This nut clamps the swivel of a small vise. The user turns it with a lever hinged in it, without tools. Heights are from its seat.

- Seat: 16 mm spot face, crossed by an open 9 mm notch for the bolt.
- Bolt: M8, standing 15 mm up when tight.
- Lever: 7 mm rod, reaching 44 mm from its hinge, with a 4.2 mm thick tongue on a 3 × 14 mm pin. It must swing from one side over the top to the other, because the vise's body is 13.5 mm from the nut's axis.
- Let go, the lever drops until it rests. Its tip must not touch the foot, which rises 2 mm above the seat.
- Up to 150 N at the lever's tip.
- Handled constantly, in a garage. 5,000 a year.

The hanging lever sets the height. I let it rest 30° below level, so its tip drops 22 mm below the pin and its underside 3 mm more. With the pin 28.5 mm up, the tip stays about 3.5 mm above the seat and clears the foot.

The nut is turned from 14 mm C45 bar, so the 14 mm pin ends flush, and it covers the notch on three sides. It is nickel plated for the hand.

A 4.5 mm slot, open at the top, forms the fork. Its floor, 20.4 mm up, is placed so that the 7 mm lever meets the rim at exactly that 30°.

The 6.8 mm tapping drill runs right through, and the M8 thread is cut 18.5 mm deep from below, more than the bolt needs. Each cheek still grips the pressed pin over 3.6 mm.

CAD program (FreeCAD, mm):

```python
"""Lock nut."""

from math import cos, radians, tan
import FreeCAD as App
import Part
from FreeCAD import Vector

BOLT_D = 8
BOLT_DRILL = 6.8
LOCK_NUT_D, LOCK_NUT_H, LOCK_NUT_SINK = 14, 33, 10
LOCK_NUT_TAP = 18.5  # M8, from below
LOCK_NUT_EDGE = 0.6
LOCK_NUT_FOOT_EDGE = 0.3
FORK_W, LEVER_PIN_Z = 4.5, 28.5
LEVER_PIN_D = 3  # ISO 2338 m6, pressed into both cheeks: reamed H7 and plated, they are 0.01 to 0.02 tight
LEVER_D = 7
LEVER_DROOP = 30
FORK_Z = round(LEVER_PIN_Z - LOCK_NUT_D / 2 * tan(radians(LEVER_DROOP)) - LEVER_D / 2 / cos(radians(LEVER_DROOP)), 2)

fork = Part.makeBox(2 * LOCK_NUT_D, FORK_W, LOCK_NUT_H, Vector(-LOCK_NUT_D, -FORK_W / 2, FORK_Z))
lever_pin = Part.makeCylinder(
    LEVER_PIN_D / 2, 2 * LOCK_NUT_D, Vector(0, -LOCK_NUT_D, LEVER_PIN_Z), Vector(0, 1, 0)
)

tap = Part.makeCylinder(BOLT_D / 2, LOCK_NUT_TAP)
drill = Part.makeCylinder(BOLT_DRILL / 2, LOCK_NUT_H)
sink = Part.makeCone(0, LOCK_NUT_SINK / 2, LOCK_NUT_SINK / 2, Vector(0, 0, LOCK_NUT_H - LOCK_NUT_SINK / 2))

nut = Part.makeCylinder(LOCK_NUT_D / 2, LOCK_NUT_H)
nut = nut.makeChamfer(LOCK_NUT_EDGE, [e for e in nut.Edges if e.CenterOfMass.z > LOCK_NUT_H - 0.01])
nut = nut.makeChamfer(LOCK_NUT_FOOT_EDGE, [e for e in nut.Edges if e.CenterOfMass.z < 0.01])
nut = nut.cut(tap).cut(drill).cut(sink).cut(fork).cut(lever_pin).removeSplitter()

result = nut
Part.show(result)
```
